Along the front and rear of an RF matching unit, a rail joins the long panel to the base plate and passes RF return current between them; each unit has two, so 600 are needed a year, for clean-room air at 15 to 40 °C. Measured from the middle of the inside corner between panel and plate, M4 screws come through the plate 8 mm from the panel at 0, ±90 and ±180 mm along, and 11 mm from it at ±110.5 mm, ending 5 mm below the plate; M4 screws come through the panel 9 mm from the plate at 0, ±90 and ±180 mm. A cable jack on the panel may be pushed with 200 N, and the room ends at inner walls 18.5 mm from the panel, a roof lip 17 mm from the plate, and end-wall flanges 250 mm either way. A 2 mm partition crosses the corner 25.5 mm from the middle, its edges 2.5 mm from panel and plate.

Two flat parts meet at a right angle, so a length of aluminium angle does the job. It is sawn to 400 mm from 20 x 20 x 2 mm stock in 6063-T6.

The full 20 mm legs would hit the inner walls and the roof lip. The leg on the plate is therefore trimmed to 18 mm, which leaves 0.5 mm, and the leg on the panel to 16 mm, which leaves 1 mm. The 2 mm thickness leaves 0.5 mm to the partition.

Twelve 5.4 mm holes take M4 clinch nuts, seven toward the plate and five toward the panel, so no loose nut has to be held. Each hole centre is at least 7 mm from a free edge, so pressing the nut doesn't bulge it. Where two screws share a position along the rail, they miss each other by 2 mm.

If one nut took the whole 200 N, its 0.9 mm shank would bear with 200 / (5.4 × 0.9) = 41 MPa. A conversion coat keeps the joint conductive.

The model, in FreeCAD:

```python
"""Rail, drawn where the front one sits in the unit: the inside corner between panel and plate runs along y = -144, z = 180, plate on top."""

import FreeCAD as App
import Part
from FreeCAD import Vector

WIDTH, DEPTH, HEIGHT = 540, 292, 185
SHEET = 2
PLATE = 5
FLANGE = 18
END = WIDTH / 2
BACK = DEPTH / 2
CEILING = HEIGHT - PLATE
RAIL_LENGTH, RAIL_LEG = 400, 16
CLINCH = {3: 4.2, 4: 5.4}  # holes for self-clinching nuts and standoffs
Y = Vector(0, 1, 0)
Z = Vector(0, 0, 1)

RAIL_XS = range(-180, 181, 90)
RAIL_Y = 136
RAIL_Z = 171
RAIL_TOP = [Vector(x, -RAIL_Y, HEIGHT) for x in RAIL_XS] + [Vector(x, -133, HEIGHT) for x in (110.5, -110.5)]
RAIL_FRONT = [Vector(x, -BACK, RAIL_Z) for x in RAIL_XS]


def holes(places, direction, diameter, depth=2 * PLATE):
    return [Part.makeCylinder(diameter / 2, depth, place, direction) for place in places]


def slab(low, high):
    size = Vector(*high) - Vector(*low)
    return Part.makeBox(size.x, size.y, size.z, Vector(*low))


rail = slab((-RAIL_LENGTH / 2, SHEET - BACK, CEILING - RAIL_LEG), (RAIL_LENGTH / 2, SHEET + FLANGE - BACK, CEILING))
rail = rail.cut(slab((-END, 2 * SHEET - BACK, 0), (END, 0, CEILING - SHEET)))
rail = rail.cut(holes(RAIL_TOP, -Z, CLINCH[4]) + holes(RAIL_FRONT, Y, CLINCH[4]))

result = rail.removeSplitter()
Part.show(result)
```
